This part spans the rear of a child's tricycle and carries both rear wheels. Take the middle of the rear axle line as datum.

The wheels' middle planes lie 300 mm to each side. Turned axle carriers plug into your ends, with their shoulders 262 mm from the datum; we will turn them to suit your bore. A 28 mm main tube is welded on from the front, at the middle. On top lies a 2.5 mm aluminium footboard, held by 4.8 mm blind rivets (grip 4 to 6 mm) at 89 and 208 mm to each side.

An adult's foot may put 750 N on the board, 150 mm from the middle. Expect wet paths. We need 400 a year.

A straight round tube does this job with a saw and a drill: mild steel, 30 × 2.5 mm, 524 mm long between the carriers' shoulders. At 30 mm it is wider than the 28 mm main tube, which gets a full coped joint. With the 2.5 mm board, the wall makes a 5 mm grip, the middle of the rivets' range.

The foot load bends it with 750 × 150 × 450 / 600 = 84 Nm between the wheels, which is 62 MPa in the plain tube. Beside the rivet hole at 89 mm it is about 60 MPa, and up to three times that at the hole's edge, 180 MPa against a yield of 235.

The four 5.1 mm holes go through the top wall only, so the underside stays whole. The tube is welded into the frame and powder coated with it.

The part in CadQuery (millimetres):

```python
"""Cross tube."""

import cadquery as cq

CROSS = (30, 2.5)
CROSS_HALF = 262
RIVET_YS = (-208, -89, 89, 208)
RIVET_HOLE = 5.1


def tube(size, length):
    d, wall = size
    return (
        cq.Workplane("XZ")
        .workplane(offset=-length / 2)
        .circle(d / 2)
        .circle(d / 2 - wall)
        .extrude(length)
    )


rivet_holes = (
    cq.Workplane("XY")
    .pushPoints([(0, y) for y in RIVET_YS])
    .circle(RIVET_HOLE / 2)
    .extrude(CROSS[0])
)

result = tube(CROSS, 2 * CROSS_HALF).cut(rivet_holes)
```
